- A scraper blade hangs on two flat arms outside a robot's chassis. Each arm needs two of these pins: one as its pivot, one as a stop that limits its swing.
- Datum: the arm's inner face. The chassis wall lies from 3 to 23 mm inward of it.
- An M10 bolt runs through arm and pin, with a 20 mm washer at the inner end. It must be tight while the arm still swings.
- Pivot: a plastic bush in the wall, bore 20.0 mm once fitted, reaching from 0.5 to 19 mm.
- Stop: a slot in the wall, 23 mm wide and 48.6 mm high.
- Loads: 1.9 kN on a pivot when the blade stalls; about 220 N on a stop when the robot is lifted.
- Slurry, no grease. 1,600 a year.

The bolt must clamp something other than the wall, so the pin is a sleeve 24 mm long. It ends 1 mm beyond the wall's inner face, and the tightened washer never touches the wall.

The outside is 19.8 mm, for 0.2 mm of running play in the bush. In a stall the bush sees 1.9 kN / (19.8 × 18.5 mm) = 5 MPa, which plastic takes at this slow swing.

The same sleeve serves as the stop. In the slot it has 1.6 mm on each side and 14.4 mm up and down, so one turned part does both jobs.

It is stainless, because rust would wear out an ungreased bush. The 10.2 mm bore guides the bolt closely, and 0.5 mm chamfers lead the pin into the bush.

CAD program (CadQuery, mm):

```python
"""Arm pin."""

import cadquery as cq

PIN_D = 20
ARM_PIN_L = 24

PIN_R = PIN_D / 2 - 0.1  # 0.2 of running play in the bushes

result = (
    cq.Workplane("XY")
    .circle(PIN_R)
    .circle(10.2 / 2)
    .extrude(ARM_PIN_L)
    .faces("|Z")
    .edges()
    .chamfer(0.5)
)
```
